Two hinged acrylic panels fold flat against each other, and a pair of identical magnet holders, one on each panel, must stop them parallel and keep them together. Folded, the panels' facing surfaces are 14 mm apart. Each holder sits on its surface, centred at least 16 mm from the nearest panel edge, and houses a ring magnet 12 mm across and 3 mm thick with a countersunk M4 screw through it to the panel. The magnets pull with an estimated 7 N when 2 mm apart and much harder in contact, while a hand should part the panels with less than 10 N. The holders are in sight and are touched in use. With two in each cabinet, 2,000 are needed a year.

Each holder takes half of the 14 mm, so it is a cup 7 mm tall whose rim meets the other's rim. The rims take the knock and the brittle magnets never touch.

The bore is 4 mm deep over a 3 mm floor. A 3 mm magnet then lies 1 mm below the rim, and the pair stays 2 mm apart, at the 7 N that a hand can part.

Brass C360 is non-magnetic, so the touching rims add no pull of their own; steel cups would. It also turns freely, and the cup is finished from bar in one set-up, then chrome-plated.

The outside is 20 mm across, which leaves a 3.9 mm wall round the 12.2 mm bore and at least 6 mm to the panel's edge. The rim has a 0.5 mm chamfer for fingers, and the floor a 4.5 mm screw hole.

CAD program (CadQuery, mm):

```python
"""Catch cup. The two cups' rims meet when the leaf is folded, and leave a gap between the magnets."""

import cadquery as cq

CLEAR = {2.2: 2.6, 3: 3.4, 4: 4.5, 5: 5.5}
AXIS = 7
CUP_D, CUP_EDGE, MAGNET_D = 20, 0.5, 12
CUP_BORE = MAGNET_D + 0.2
CUP_FLOOR = 3

cup = (
    cq.Workplane("XY")
    .circle(CUP_D / 2)
    .extrude(AXIS)
    .faces(">Z")
    .edges()
    .chamfer(CUP_EDGE)
    .faces(">Z")
    .workplane(origin=(0, 0, AXIS))
    .cboreHole(CLEAR[4], CUP_BORE, AXIS - CUP_FLOOR)
)

result = cup
```
